A 17 inch screen stands above a laboratory worktop, and this part holds it up. Heights count from the upper face of the frame rail on which it stands.

- The rail is stainless tube, 40 wide.
- The worktop, a 2 mm sheet, lies 40 to 42 above the rail; its hole is cut to suit.
- The screen's arm clamps round the part, is 25 high, and has its middle at 770. It must go 50 higher for tall users.
- Screen, plate and arm weigh 43 N and pull with 4 N m to the front.
- A hand pushes the screen with 20 N from any side, up to 170 above the arm's middle; the part should bend less than 2 mm there.
- Splashes of solvent; wiped down daily.
- Five a year.

A clamp that slides and turns wants a round pole. I use 304 tube, 35 x 2, which still stands fully on the 40 mm rail and leaves room for a weld all round.

At its highest the push is 0.99 m up and gives 20 N m at the foot; with the screen's 4 N m that makes 24. Over a section modulus of 1,620 mm³ this is 15 MPa. The tube bends by about 1.1 mm there, inside the 2 allowed.

The length is 842. With the arm's middle at 770 its upper edge is at 782.5, which leaves 59.5 to move up. The tube is sawn square at both ends and has no holes; the upper end stays open for a plug. Stainless needs no paint, which the clamp would scratch.

The part in FreeCAD (millimetres):

```python
"""Monitor pole. It is drawn lying along x, with the origin at its middle: +x is up, and the foot that stands on the rail is at x = -421.
The heights TOP_Z, BEARER_Z, RAIL_Z and POLE_TOP count from the floor; the rail's upper face is at 778."""

import FreeCAD as App
import Part
from FreeCAD import Vector

TUBE = 40
SHEET = 2
TOP_Z = 820
BEARER_Z = TOP_Z - SHEET - TUBE / 2
RAIL_Z = BEARER_Z - TUBE
POLE_D = 35
POLE_WALL = 2
POLE_TOP = 1620
POLE_L = POLE_TOP - RAIL_Z - TUBE / 2

length = POLE_L
d = POLE_D
wall = POLE_WALL

start = Vector(-length / 2, 0, 0)
way = Vector(1, 0, 0)
outside = Part.makeCylinder(d / 2, length, start, way)
bore = Part.makeCylinder(d / 2 - wall, length, start, way)
tube = outside.cut(bore)

result = tube
Part.show(result)
```
